Design the sliding rod that carries the replaceable pin of an ear tag applicator. Heights are in mm from the underside of the latch collar, through which the tool pushes.

- Collar: stands at 0 and is 7.2 high. It must lift 4 along the rod against a light spring that needs a seat above it, but may not turn on the rod.
- Guide bush: from 12.5 to 15.5. It is made to suit the rod's section, and must stop it turning.
- Return spring: 5.15 inside, round the rod above the bush.
- Piston: 5 long, its top at 64.7, pressed on from above; carries 24 N.
- Tag pin: M3 stud 5.5 long, the first 1 plain; its 6.5 mm shoulder bears at −1.5.
- Push from collar to pin: 400 N, 28.6 mm stroke. At its end the tool's teeth lean 10° to the rod and bear on the collar 1 mm off the axis. Pin tightened with 1.3 N m.
- Collar, springs and bush go on from the top.
- Greased, sometimes wet; 20,000 a year.

Collar, springs, bush and piston go on from the top, so the rod has one fixed shoulder at its foot. That sole is 6.5 mm across and 1.5 mm thick. The collar stands on it and the pin's shoulder bears right beneath, so the 400 N goes straight through, at about 40 MPa, and the M3 thread carries none of it. The teeth's lean also pushes the collar sideways with up to 70 N, 39 mm below the bush at full stroke. That bends the rod with 2.7 N m, or about 230 MPa, which hardened 420 carries easily.

The rod is 4.97 mm, just inside the return spring. Two flats 4.17 mm apart key both collar and bush. They leave only 0.6 mm of wall beside the thread. The push doesn't load it, but tightening does: 1.3 N m clamps the pin with 2 to 3 kN. That is under 300 MPa in the section round the thread, which is acceptable in hardened 420. A 3.4 mm mouth clears the stud's plain neck.

A 4 mm groove at 11.2 mm takes a standard E-clip as the latch spring's seat. At the top a 3.53 mm spigot gives the piston a press fit and a shoulder.

The blank is cold headed in 420 stainless, since the sole is a small upset. Thread and groove are cut soft; then it is hardened, and rod, flats and spigot are ground. Grinding leaves a radius of up to 0.2 mm at the sole and at the spigot's shoulder, and as drawn nothing clears it. A sharp-edged collar has only 0.06 mm of play on the rod, so it would ride on the radius, up to 0.1 mm above the sole, and a sharp-edged piston would stop up to 0.2 mm short of its shoulder. An undercut in the rod would thin the wall round the thread. So before the rod is made, the bores of collar and piston must get a 0.3 mm chamfer at their lower ends, which clears the radius. It leaves 9.9 mm² between collar and sole, hence the 40 MPa, which is still low. The piston's 24 N doesn't load its shoulder: the return spring pushes the piston up, and the press fit holds it.

CAD program (CadQuery, mm):

```python
"""Plunger. The collar stands on its sole, and stays there when the tag pin is unscrewed."""

import cadquery as cq

TUBE_TOP = 109
COLLAR_S = 42
TUBE_END = 0.8
PLAY = 0.03
PAD_T = 1.5
PISTON_L = 5
SPIGOT_D = 3.5
ROD_D, ROD_AF = 5, 4.2  # two flats key the collar to the plunger, and the plunger to its bush
GUIDE_H = 7.2
COLLAR_LIFT = 4
ECLIP_D = 4
ECLIP_T = 0.7
GROOVE_PLAY = 0.05
NUT_D = 6.5
SOLE_H = 1.5
STUD_D = 3
STUD_PITCH = 0.5
STUD_HOLE = 6.5
MOUTH_D = 3.4
MOUTH_L = 1.4
PAD_S = TUBE_TOP - TUBE_END - PAD_T
ECLIP_S = COLLAR_S + GUIDE_H + COLLAR_LIFT


def flatted(d, across, height):
    """A round rod with two flats along x."""
    flats = cq.Workplane("XY").box(2 * d, across, height, centered=(True, True, False))
    return cq.Workplane("XY").circle(d / 2).extrude(height).intersect(flats)


def turned(profile):
    """A round piece from its (diameter, z) corners."""
    return (
        cq.Workplane("XZ")
        .polyline([(d / 2, z) for d, z in profile])
        .close()
        .revolve(360, (0, 0, 0), (0, 1, 0))
    )


def drilled(d, depth):
    """A blind hole that goes up from the origin, with the drill's point."""
    return turned([(0, -1), (d, -1), (d, depth), (0, depth + 0.3 * d)])


def ring(outside, bore, height):
    return cq.Workplane("XY").circle(outside / 2).circle(bore / 2).extrude(height)


top, groove, spigot, core, thread = PAD_S - COLLAR_S, ECLIP_S - COLLAR_S, SPIGOT_D + PLAY, STUD_D - STUD_PITCH, STUD_HOLE - SOLE_H

# Grinding leaves up to 0.2 of radius above the sole and at the spigot's shoulder: the bores of collar and piston need a chamfer of 0.3 to clear it
sole = cq.Workplane("XY").circle(NUT_D / 2).extrude(-SOLE_H)
piston = turned([(0, 0), (spigot - 0.3, 0), (spigot, -0.4), (spigot, -PISTON_L), (0, -PISTON_L)])
stud_hole = turned([(0, -SOLE_H), (STUD_D, -SOLE_H), (STUD_D, thread), (core, thread), (core, thread + 1), (0, thread + 1 + 0.3 * core)])

result = (
    flatted(ROD_D - PLAY, ROD_AF - PLAY, top - PISTON_L)
    .union(sole)
    .union(piston.translate((0, 0, top)))
    .cut(ring(NUT_D, ECLIP_D, ECLIP_T + GROOVE_PLAY).translate((0, 0, groove)))
    .cut(stud_hole)
    .cut(drilled(MOUTH_D, MOUTH_L).translate((0, 0, -SOLE_H)))
)
```
